- Job: the body of the connection box at a robot's base, where the cabinet's cables and air plug in.
- Datum: the pedestal wall behind it, its centre line and the foot plate it stands on. Top and front are separate pieces.
- Leads leave through a port in that wall, 170 mm wide and 43 mm high from the foot plate.
- Two bulkhead sockets, one at each side: 35 x 82 mm cut-out, M4 screws at 32 x 103 mm, flange 113 mm tall.
- One M16 air fitting on the power side.
- A 120 x 70 mm circuit board on six pressed standoffs, at 55 x 60 mm pitch, and an M6 earth stud.
- A stop dog sweeps over it, 190 mm above the foot plate.
- Dusty hall; 40 a year.

The dog overhead sets the height. At 180 mm, plus a 2 mm top, the box passes under it with 8 mm to spare.

Back and sides are one 2 mm S235 sheet, laser-cut with all its openings and folded twice to a U, 260 mm wide and 110 deep. Folding leaves no seam in the back corners, and the open front lets a fitter reach every nut.

The sockets sit in the sides at 110 mm height, so their flanges start 53 mm up. That leaves room below for the air fitting at 26 mm. Plugs then come in from the sides and the front stays free for the lid.

The back has a notch 170 mm wide and 45 mm high that clears the wall's port. The board hangs on the back above it, with the earth stud to one side. The stud and standoff holes are reamed, since those parts are pressed in.

The part in build123d (millimetres):

```python
"""Terminal box."""

from build123d import *

CLEAR = {3: 3.4, 4: 4.5, 5: 5.5, 6: 6.6, 8: 9, 10: 11, 12: 13.5, 16: 17.5, 20: 24}  # ISO 273
DOWN = (Align.CENTER, Align.CENTER, Align.MAX)
X = Vector(1, 0, 0)
Y = Vector(0, 1, 0)
MIDDLE = [(0, 0)]


def both(size, middle=0):
    return middle - size, middle + size


def grid(xs, ys):
    return [(x, y) for x in xs for y in ys]


def facing(normal, across):
    """Places on faces that look one way: local z is the normal, and on upright faces local y is up."""
    return lambda x=0, y=0, z=0: Plane((x, y, z), across, normal).location


front, back, right, left = facing(-Y, X), facing(Y, -X), facing(X, Y), facing(-X, -Y)
port_w = 170
port_h = 45
box_w = 260
box_d = 110
box_h = 180
box_t = 2
box_path = [(-(box_w - box_t) / 2, box_d), (-(box_w - box_t) / 2, box_t / 2), ((box_w - box_t) / 2, box_t / 2), ((box_w - box_t) / 2, box_d)]
socket_z, socket_cut, socket_screws, air_z = 110, (35, 82), grid(both(16), both(51.5)), 26  # size 16B bulkhead housings
board_size = (120, 70)
board_z = 115
box_earth = (90, 100)
board_screws = grid((0, *both(board_size[0] / 2 - 5)), both(board_size[1] / 2 - 5))


def holes(face, points, d, depth):
    with Locations(*[face * Pos(*p) for p in points]):
        Cylinder(d / 2, depth, align=DOWN, mode=Mode.SUBTRACT)


def bent_strip(path, t, radii):
    """Section of sheet bent along a centre line; radii are the inner ones."""
    with BuildSketch() as strip:
        with BuildLine():
            FilletPolyline(*path, radius=[r + t / 2 for r in radii])
        trace(line_width=t)
    return strip.sketch


with BuildPart() as part:
    extrude(bent_strip(box_path, box_t, [box_t] * 2), box_h)
    with BuildSketch(Plane.XZ):
        RectangleRounded(port_w, 2 * port_h, 10)
    extrude(amount=-box_t, mode=Mode.SUBTRACT)
    for side in (left(-box_w / 2, box_d / 2), right(box_w / 2, box_d / 2)):
        with BuildSketch(Plane(side * Pos(0, socket_z))):
            RectangleRounded(*socket_cut, 2)
        extrude(amount=-box_t, mode=Mode.SUBTRACT)
        holes(side * Pos(0, socket_z), socket_screws, CLEAR[4], box_t)
    holes(left(-box_w / 2, box_d / 2, air_z), MIDDLE, 16.5, box_t)
    holes(front(z=board_z), board_screws, 4.2, box_t)
    holes(back(y=box_t), [box_earth], 6, box_t)

result = part.part
```
